Hanging from a robot's clamp collar, this body carries eight suction cups on two air circuits, one a side. From the wrist axis, z up from the cup lips, the 35 mm bore spans z 105.5 to its stop at 130.5, with flats 13.4 mm out at 80° and 170° from x; a 5 mm screw runs along y at x 23, z 117.25, reached by a 5.1 mm way centred on y 2, out to x 28 and up to z 122.8, and must catch any slip. Flanged bushes are bonded in, eight upward from z 30.3 at x ±25 and ±115, y ±50 (shank 11.6 x 6.2, flange 14) and two inward from x ±49.5, y 0, z 91 (shank 9.2 x 8, flange 12); a cup may pull 14 N, a hand push 50 N on one, and 40 light bodies are needed yearly, without moulds.

Two branching air circuits inside a light body suit resin printing. It is airtight, and the passages can be flushed from both ends.

The thick members are the air lines: 12 mm trunks with 8 mm bores, and 10 mm arms with 6 mm bores. A solid tie joins the two sides without joining their air.

A bare outer arm, 70 mm long, would reach 50 x 70 / 85 = 41 MPa under a hand, too much for resin. Struts of 6 mm therefore run from the hub to the outer elbows, with thinner ones between.

The spigot, 34.9 mm across, has two flats for the collar and a 24 mm bore to save weight, 2 mm off the axis to keep 2.8 mm of wall behind the flats. The screw's eye, 4.5 by 9.5 mm, sees 9 MPa at its root from all eight cups' 112 N at 5.6 mm; the 2 mm of resin over its hole is weaker, and is to be tested.

The model, in build123d:

```python
"""Frame."""

import math
from build123d import *

CUP_INNER_X, CUP_OUTER_X, CUP_Y = 25, 115, 50
CUP_H = 22.5
GLUE_PLAY = 0.2
GLUE_ROOM = 0.5
MOUTH = 0.3
HEX_H = 6
RING_GAP = 1
BUSH_D = 11.4
BUSH_L = 8
BUSH_FLANGE = 0.8
PORT_BUSH_D = 9
PORT_BUSH_L = 9
PORT_FLANGE = 1
KNURL_DEPTH = 0.1  # pressed into both shanks; its crests rise as far above them
HEX_TOP = CUP_H + HEX_H
SEAT_Z = HEX_TOP + RING_GAP + BUSH_FLANGE
TRUSS_Z = 43
ELBOW_D, ELBOW_BEND, ELBOW_TAPER, ELBOW_NOSE_D = 14, 7.5, 6.5, 9.7
ARM_D, ARM_BLEND = 10, 2
NODE_X = 55  # where the axes of a group's four arms meet
KNOT_D, KNOT_IN, KNOT_UP = 14.4, 1.5, 1  # the swelling at the node
INNER_ARM = [(18, 10, 0), (26, 10.2, 0), (34, 10.8, 0.2), (42, 12.2, 0.5), (49, 13.6, 0.8)]  # from the cup's axis, diameter, rise
TRUNK_X, TRUNK_D, TRUNK_BEND, TRUNK_SLOPE, TRUNK_BLEND = 35, 12, 20, 45, 8
ARM_BORE, KNOT_BORE, TRUNK_BORE, DUCT_BEND = 6, 10, 8, 5
TIE_D, TIE_Z = 10, 42.5
POST_X, POST_D, POST_L, POST_BLEND = 35.5, 6, 16, 4
STRUT_D, STRUT_BLEND = 6, 4
STRUT_ROOT, STRUT_TIP = Vector(30, 17.5, 78), Vector(110, 47, 43.5)
EDGE_Y, EDGE_D, EDGE_PAST = 52.2, 5, 1
END_X, END_D = 118.5, 4
BRACE_D, PROP_BLEND, SMALL_BLEND = 4.5, 3, 1.2
PROP_X, PROP_FOOT = 51, 24.5  # its head on the long strut; its foot on the inner arm, from the node
STAY_X, STAY_Z = 71, 65.5  # its end on the long strut; its end on the trunk
HUB_L, HUB_W, HUB_TOP, HUB_BOTTOM = 96, 52, 98, 76.5
SKIRT_X, SKIRT_BOTTOM, SKIRT_R = 41.5, 71.5, 2
ARCH_W, ARCH_R, ARCH_EDGE, ROOF = 53, 10, 2, 2.5
HUB_WALL, DUCT_W, POCKET_R = 4, 15, 2
PORT_X, PORT_Z, PORT_D, PORT_H, PORT_BLEND = 50.5, 91, 12, 5, 0.8
NECK_D, NECK_TOP, NECK_EDGE, NECK_BLEND = 51.5, 101, 0.8, 2
SPIGOT_BLEND = 2
SPIGOT_BORE, SPIGOT_BORE_OFF, LEAD_IN = 24, 2, 0.8  # the bore lies off the axis, away from the flats
TOP_Z, PLATE_H, GAP, COLLAR_BOTTOM = 140.5, 10, 1.5, 105.5
COLLAR_BORE = 35
SCREW_HOLE = 5.5
SCREW_X = 23
JAW_PLAY = 0.1  # across the bore: the jaw springs open for a tight spigot
VEE_TURN = 125
VEE_APEX = 19
EYE_D, EYE_W, EYE_Y = 9.5, 4.5, 2  # the spigot's eye stands mostly in the fixed ear, which leaves the jaw room to close
PLATE_Z = TOP_Z - PLATE_H
COLLAR_TOP = PLATE_Z - GAP
SCREW_Z = (COLLAR_BOTTOM + COLLAR_TOP) / 2
SPIGOT_D = COLLAR_BORE - JAW_PLAY
NODE = Vector(NODE_X, 0, TRUSS_Z)
KNOT = NODE + Vector(-KNOT_IN, 0, KNOT_UP)
TRUNK_KNEE = Vector(TRUNK_X, 0, KNOT.Z + (KNOT.X - TRUNK_X) * math.tan(math.radians(TRUNK_SLOPE)))
PROP_BASE = NODE + (Vector(CUP_INNER_X, CUP_Y, TRUSS_Z) - NODE).normalized() * PROP_FOOT
QUARTERS = [(1, 1), (1, -1), (-1, -1), (-1, 1)]
CUPS = [(side * x, row * CUP_Y) for side in (-1, 1) for row in (-1, 1) for x in (CUP_INNER_X, CUP_OUTER_X)]  # left group, then right
PORTS = [Plane((side * PORT_X, 0, PORT_Z), z_dir=(side, 0, 0)) for side in (-1, 1)]
UP, DOWN = (Align.CENTER, Align.CENTER, Align.MIN), (Align.CENTER, Align.CENTER, Align.MAX)


def square_to(start, end, across=(0, 0, -1)):
    """The plane at start that looks toward end, with its x axis nearest to across."""
    way, across = (Vector(end) - Vector(start)).normalized(), Vector(across)
    return Plane(start, x_dir=across - way * across.dot(way), z_dir=way)


def in_quarter(point, sx, sy):
    """A point of the right rear quarter, mirrored into another quarter."""
    return Vector(sx * point.X, sy * point.Y, point.Z)


def on_strut(x):
    """The point at x on the axis of the long strut."""
    return STRUT_ROOT + (STRUT_TIP - STRUT_ROOT) * ((x - STRUT_ROOT.X) / (STRUT_TIP.X - STRUT_ROOT.X))


def prop_middle():
    """Halfway up the prop between inner arm and long strut."""
    return (PROP_BASE + on_strut(PROP_X)) / 2


def rod(start, end, d, across=(0, 0, -1), domed=False):
    """A straight strut between two points, with flat or domed ends."""
    length = (Vector(end) - Vector(start)).length
    with BuildPart() as strut:
        if domed:
            with BuildSketch(Plane.XZ):
                with Locations((0, length / 2)):
                    SlotCenterToCenter(length, d, rotation=90)
                split(bisect_by=Plane.YZ)
            revolve(axis=Axis.Z)
        else:
            Cylinder(d / 2, length, align=UP)
    return square_to(start, end, across).location * strut.solid()


def pipe(points, d, *bends):
    """A round body along corner points, with a bend radius for each corner."""
    with BuildPart() as tube:
        with BuildLine():
            FilletPolyline(*points, radius=bends)
        with BuildSketch(square_to(points[0], points[1], across=(0, 1, 0))):
            Circle(d / 2)
        sweep()
    return tube.part


def blend(part, solid, radius):
    """Joins solid to the part that is being built, with a fillet all round the joint."""
    add(solid)
    fillet(part.edges(Select.NEW), radius)


def blind_hole(d, depth):
    """A hole down from z = 0 with a lead-in at its mouth, and the same bevel round its flat floor."""
    with BuildPart() as hole:
        with BuildSketch(Plane.XZ):
            Polygon((0, 0), (0, -depth), (d / 2 - MOUTH, -depth), (d / 2, MOUTH - depth), (d / 2, -MOUTH), (d / 2 + MOUTH, 0), align=None)
        revolve(axis=Axis.Z)
    return hole.part


def vee_section(d):
    """A circle with two flats at the rear, square to each other: the section of spigot and bore"""
    with BuildSketch() as section:
        Circle(d / 2)
        with PolarLocations(VEE_APEX / math.sqrt(2), 2, VEE_TURN - 45, 90, endpoint=True):
            Rectangle(d, d, align=(Align.MIN, Align.CENTER), mode=Mode.SUBTRACT)
    return section.sketch


def elbow(x):
    """The rear elbow at x: upright over its cup, bent toward the node, and flowing down into the arm."""
    bend_z, nose_x = TRUSS_Z - ELBOW_BEND, ELBOW_BEND + ELBOW_TAPER
    with BuildPart() as knee:
        with BuildSketch(Plane((0, 0, bend_z), x_dir=(-1, 0, 0), z_dir=(0, 0, 1))) as foot:
            Circle(ELBOW_D / 2)
        extrude(amount=SEAT_Z - bend_z)
        revolve(foot.sketch, Axis((ELBOW_BEND, 0, bend_z), (0, 1, 0)), 90)
        with BuildSketch(Plane.XZ):
            with BuildLine():
                taper = Spline((ELBOW_BEND, TRUSS_Z + ELBOW_D / 2), (nose_x, TRUSS_Z + ELBOW_NOSE_D / 2), tangents=[(1, 0), (8, -1)])
                Polyline(taper @ 1, (nose_x, TRUSS_Z), (ELBOW_BEND, TRUSS_Z), taper @ 0)
            make_face()
        revolve(axis=Axis((0, 0, TRUSS_Z), (1, 0, 0)))
    return Plane((x, CUP_Y, 0), x_dir=(NODE_X - x, -CUP_Y, 0), z_dir=(0, 0, 1)).location * knee.solid()


def rim():
    """The four elbows of the right group, with the struts along its sides and across its end."""
    with BuildPart() as ring:
        add([elbow(CUP_INNER_X), elbow(CUP_OUTER_X)])
        blend(ring, rod((CUP_INNER_X - EDGE_PAST, EDGE_Y, TRUSS_Z), (CUP_OUTER_X - EDGE_PAST, EDGE_Y, TRUSS_Z), EDGE_D, domed=True), SMALL_BLEND)
        blend(ring, rod((END_X, -END_D, TRUSS_Z), (END_X, EDGE_Y, TRUSS_Z), END_D, domed=True), SMALL_BLEND)
        split(bisect_by=Plane.XZ, keep=Keep.BOTTOM)
        mirror(about=Plane.XZ)
    return ring.part


def air_tubes():
    """Trunk, node and four arms of the right group, with the feet of the props on the inner arms."""
    inner, outer = Vector(CUP_INNER_X, CUP_Y, TRUSS_Z), Vector(CUP_OUTER_X, CUP_Y, TRUSS_Z)
    inward, start = (NODE - inner).normalized(), ELBOW_BEND + 1
    rear = [(inner + inward * s + Vector(0, 0, rise), inward, d) for s, d, rise in [(start, ARM_D, 0), *INNER_ARM]]
    front = [(in_quarter(at, 1, -1), in_quarter(way, -1, 1), d) for at, way, d in reversed(rear)]
    with BuildPart() as tubes:
        # Both inner arms are one bow, which swells into the node
        for at, way, d in [*rear, (KNOT, Vector(0, -1, 0), KNOT_D), *front]:
            with BuildSketch(square_to(at, at + way)):
                Circle(d / 2)
        loft()
        blend(tubes, pipe([(TRUNK_X, 0, HUB_BOTTOM + 1), TRUNK_KNEE, KNOT], TRUNK_D, TRUNK_BEND), TRUNK_BLEND)
        for row in (-1, 1):
            blend(tubes, rod(in_quarter(outer + (NODE - outer).normalized() * start, 1, row), NODE, ARM_D), ARM_BLEND)
        for row in (-1, 1):
            blend(tubes, rod(in_quarter(prop_middle(), 1, row), in_quarter(PROP_BASE, 1, row), BRACE_D, across=(1, 0, 0)), PROP_BLEND)
    return tubes.part


def long_strut():
    """The right rear strut from the hub to the outer elbow, with its stay to the trunk and the head of its prop."""
    with BuildPart() as strut:
        add(rod(STRUT_ROOT, STRUT_TIP, STRUT_D, across=(0, -1, 0), domed=True))
        blend(strut, rod(on_strut(STAY_X), (POST_X, 0, STAY_Z), BRACE_D), SMALL_BLEND)
        blend(strut, rod(on_strut(PROP_X), prop_middle(), BRACE_D, across=(1, 0, 0)), SMALL_BLEND)
    return strut.part


def tie():
    """The solid tie between the nodes, with a web up to each trunk and four V braces up to the hub."""
    with BuildPart() as bar:
        add(rod((-TIE_D, 0, TIE_Z), (KNOT.X, 0, TIE_Z), TIE_D))
        blend(bar, rod(STRUT_ROOT, (0, 0, TIE_Z), BRACE_D), SMALL_BLEND)
        split(bisect_by=Plane.XZ, keep=Keep.BOTTOM)
        mirror(about=Plane.XZ)
        with BuildSketch(Plane.XY.offset(TIE_Z)):
            with Locations((POST_X - POST_D / 2, 0)):
                SlotOverall(POST_L, POST_D, align=(Align.MIN, Align.CENTER))
        post = extrude(amount=TRUNK_KNEE.Z - TIE_Z, mode=Mode.PRIVATE)
        blend(bar, split(post, Plane(KNOT, z_dir=(1, 0, 1)), Keep.BOTTOM, mode=Mode.PRIVATE), POST_BLEND)
        split(bisect_by=Plane.YZ)
        mirror(about=Plane.YZ)
    return bar.part


def cross():
    """Two rods that cross under the arch."""
    with BuildPart() as rods:
        add(rod(in_quarter(STRUT_ROOT, -1, 1), in_quarter(STRUT_ROOT, 1, -1), BRACE_D))
        blend(rods, rod(in_quarter(STRUT_ROOT, -1, -1), STRUT_ROOT, BRACE_D), PROP_BLEND)
    return rods.part


def spigot():
    """From the collar's mouth up: two flats that the jaw presses into the collar's V, so that the frame goes in one way only
    and has no play to turn, and an eye that the clamp screw passes through, so that it can't drop out"""
    with BuildPart() as plug:
        with BuildSketch(Plane.XY.offset(COLLAR_BOTTOM - LEAD_IN)):
            add(vee_section(SPIGOT_D))
        extrude(amount=PLATE_Z - COLLAR_BOTTOM + LEAD_IN)
        chamfer(plug.faces().sort_by(Axis.Z)[-1].edges(), LEAD_IN)
        with BuildSketch(Plane.XZ.offset(-EYE_Y)):
            with Locations((SCREW_X + EYE_D / 2, SCREW_Z)):
                SlotOverall(SCREW_X, EYE_D, align=(Align.MAX, Align.CENTER))
            with Locations((SCREW_X, SCREW_Z)):
                Circle(SCREW_HOLE / 2, mode=Mode.SUBTRACT)
        extrude(amount=EYE_W / 2, both=True)
        chamfer(plug.edges(Select.LAST).filter_by(GeomType.CIRCLE).filter_by(lambda e: e.center().X > SPIGOT_D / 2), MOUTH)
    return plug.part


def hub():
    """The oval hub with neck and spigot: a shell with an arch through it and a duct in each end."""
    foot_top = COLLAR_BOTTOM - LEAD_IN
    with BuildPart() as shell:
        # The spigot's foot, neck and deck are turned about the wrist's axis, and trimmed to the oval
        with BuildSketch(Plane.XZ) as turned:
            Polygon((0, TRUNK_KNEE.Z), (HUB_L, TRUNK_KNEE.Z), (HUB_L, HUB_TOP), (NECK_D / 2, HUB_TOP), (NECK_D / 2, NECK_TOP),
                    (SPIGOT_D / 2, NECK_TOP), (SPIGOT_D / 2, foot_top), (0, foot_top), align=None)
            for corner, radius in [((NECK_D / 2, HUB_TOP), NECK_BLEND), ((NECK_D / 2, NECK_TOP), NECK_EDGE), ((SPIGOT_D / 2, NECK_TOP), SPIGOT_BLEND)]:
                fillet(turned.vertices().sort_by_distance(corner)[0], radius)
        revolve(axis=Axis.Z)
        with BuildSketch():
            Ellipse(HUB_L / 2, HUB_W / 2)
        extrude(amount=TOP_Z, mode=Mode.INTERSECT)
        # Roots of the long struts
        for quarter in QUARTERS:
            blend(shell, rod(in_quarter(STRUT_ROOT, *quarter), in_quarter(on_strut(PROP_X), *quarter), STRUT_D), STRUT_BLEND)
        # Underside, stepped down round those roots
        with BuildSketch(Plane.XZ) as under:
            Polygon((0, 0), (HUB_L, 0), (HUB_L, HUB_BOTTOM), (SKIRT_X, HUB_BOTTOM), (SKIRT_X, SKIRT_BOTTOM), (0, SKIRT_BOTTOM), align=None)
            fillet(under.vertices().filter_by(lambda v: v.X == SKIRT_X), SKIRT_R)
            mirror(about=Plane.YZ)
        extrude(amount=HUB_W, both=True, mode=Mode.SUBTRACT)
        # Arch, with rounded edges
        with BuildSketch(Plane.XZ):
            with Locations((0, HUB_TOP - ROOF)):
                RectangleRounded(ARCH_W, HUB_TOP, ARCH_R, align=(Align.CENTER, Align.MAX))
        extrude(amount=HUB_W, both=True, mode=Mode.SUBTRACT)
        fillet(shell.edges(Select.NEW).filter_by(lambda e: abs(e.center().Y) > DUCT_W and e.center().Z > SKIRT_BOTTOM + 0.1), ARCH_EDGE)
        # Pockets from below, on both sides of the ducts
        with BuildSketch():
            Ellipse(HUB_L / 2 - HUB_WALL, HUB_W / 2 - HUB_WALL)
        extrude(amount=HUB_BOTTOM, mode=Mode.SUBTRACT)
        with BuildSketch(Plane.XY.offset(HUB_BOTTOM)) as pockets:
            Ellipse(HUB_L / 2 - HUB_WALL, HUB_W / 2 - HUB_WALL)
            Rectangle(HUB_L, DUCT_W, mode=Mode.SUBTRACT)
            fillet(pockets.vertices(), POCKET_R)
        extrude(amount=HUB_TOP - ROOF - HUB_BOTTOM, mode=Mode.SUBTRACT)
        # The neck goes on through the roof, and fills the middle of the arch's rounded edge
        with Locations((0, 0, HUB_TOP)):
            Cylinder(NECK_D / 2, ROOF, align=DOWN)
        # Bosses of the vacuum ports
        for port in PORTS:
            blend(shell, rod(port.offset(-PORT_H).origin, port.offset(-PORT_FLANGE).origin, PORT_D), PORT_BLEND)
        # The spigot is hollow
        add(spigot())
        with BuildSketch(Plane.XY.offset(PLATE_Z)):
            with PolarLocations(SPIGOT_BORE_OFF, 1, VEE_TURN + 180):
                Circle(SPIGOT_BORE / 2)
        extrude(amount=HUB_TOP - ROOF - PLATE_Z, mode=Mode.SUBTRACT)
    return shell.part


def air_way():
    """The right circuit: from the port, down the trunk, to the node and its four cups"""
    with BuildPart() as air:
        add(pipe([(PORT_X, 0, PORT_Z), (TRUNK_X, 0, PORT_Z), TRUNK_KNEE, KNOT], TRUNK_BORE, DUCT_BEND, TRUNK_BEND))
        with Locations(KNOT):
            Sphere(KNOT_BORE / 2)
        for x, y in CUPS[4:]:
            add(pipe([(x, y, SEAT_Z), (x, y, TRUSS_Z), NODE], ARM_BORE, ELBOW_BEND))
    return air.part


with BuildPart() as frame:
    add([air_tubes(), rim()])
    strut = long_strut()
    blend(frame, [strut, strut.mirror(Plane.XZ)], SMALL_BLEND)
    mirror(about=Plane.YZ)
    add(tie())
    add(hub())
    add(cross())
    air = air_way()
    add([air, air.mirror(Plane.YZ)], mode=Mode.SUBTRACT)
    # Seats of the bushes, with play over the knurl's crests; the flanges stop on the faces of elbows and bosses
    with Locations(*[(x, y, SEAT_Z) for x, y in CUPS]):
        add(blind_hole(BUSH_D + 2 * KNURL_DEPTH + GLUE_PLAY, BUSH_L - RING_GAP - BUSH_FLANGE + GLUE_ROOM), rotation=(180, 0, 0), mode=Mode.SUBTRACT)
    with Locations(*[port.offset(-PORT_FLANGE) for port in PORTS]):
        add(blind_hole(PORT_BUSH_D + 2 * KNURL_DEPTH + GLUE_PLAY, PORT_BUSH_L - PORT_FLANGE + GLUE_ROOM), mode=Mode.SUBTRACT)

result = frame.part
```
